- Carries the column of a palletizing robot in the middle of a welded steel base.
- Datum: the column's axis, and the top of the base beams.
- Lies between two steel box beams whose inner faces are at y = ±290; its top is level with theirs, under a 3 mm deck.
- Column foot: eight M10 bolts on a square grid, at x and y = 0 and ±140, none in the centre.
- Cabinet: two M6 bolts at x = 130, y = ±210.
- Deck: four M5 screws at x = ±120, y = ±275.
- Below it runs a fork tunnel, whose roof is 36 mm under the datum.
- Load: 160 kg, and a tilting moment of up to 1500 N m in any direction at a hard stop.
- Indoors, sometimes splashed. 100 a year.

The bed has to turn a tilting moment into forces on two beams, and hold bolts that nobody can reach from below. A plain S235 plate does both: 400 x 580 x 20 mm, laser cut and welded to the beams along its 400 mm edges.

The moment loads three bolts on one side with 1500 / 0.28 / 3 = 1.8 kN each. All holes are tapped in the plate, so no nuts hang in the fork tunnel, and 20 mm gives the M10 threads twice their diameter. Across the 580 mm span the moment at the bolt row is 388 N m, which means about 16 MPa through the holes. Strength alone would allow less, but a 12 mm plate would bend 4.6 times as far, and the robot would feel it. The plate leaves 16 mm above the tunnel's roof. The deck's M5 threads are blind, 10 mm long; the M6 and M10 go through.

The model, in CadQuery:

```python
"""Column bed. z = 0 is its underside; the datum, the top of the base beams, is at z = 20."""

import cadquery as cq

BASE_Y = 440
BEAM = (150, 120, 6)
TUNNEL_Y = BASE_Y - BEAM[0]
BED = (400, 20)  # plate under the column
INNER_ROW, BED_SCREWS_X = 275, (-120, 120)  # the deck's second row, into the outer cross members and the column's bed
COLUMN_BOLTS = 140
CAB_Y = 220
RAIL = 20
CAB_BOLTS_X = (130,)
PITCH = {5: 0.8}


def tap_drill(thread):
    return round(thread - PITCH[thread] + 0.001, 1)


def tapped(m, length):
    """Threads stand at the major diameter; a blind one has its core hole below it."""
    core, depth = tap_drill(m) / 2, length + 2 * PITCH[m]
    return (
        cq.Workplane("XZ")
        .polyline([(0, 0), (m / 2, 0), (m / 2, -length), (core, -length), (core, -depth), (0, -depth - 0.6 * core)])
        .close()
        .revolve(360, (0, 0), (0, 1))
        .val()
    )


column_bolts = [(i * COLUMN_BOLTS, j * COLUMN_BOLTS) for i in (-1, 0, 1) for j in (-1, 0, 1) if i or j]
cabinet_bolts = [(x, s * (CAB_Y - RAIL / 2)) for x in CAB_BOLTS_X for s in (-1, 1)]
inner_row = [(x, s * INNER_ROW) for x in BED_SCREWS_X for s in (-1, 1)]

bed_screw = tapped(5, 10)
bed_screws = (
    cq.Workplane("XY", origin=(0, 0, BED[1]))
    .pushPoints(inner_row)
    .eachpoint(lambda loc: bed_screw.moved(loc), useLocalCoordinates=True)
)

bed = (
    cq.Workplane("XY")
    .box(BED[0], 2 * TUNNEL_Y, BED[1], centered=(True, True, False))
    .faces(">Z")
    .workplane(origin=(0, 0, BED[1]))
    .pushPoints(column_bolts)
    .hole(10)
    .faces(">Z")
    .workplane(origin=(0, 0, BED[1]))
    .pushPoints(cabinet_bolts)
    .hole(6)
    .cut(bed_screws)
)

result = bed
```
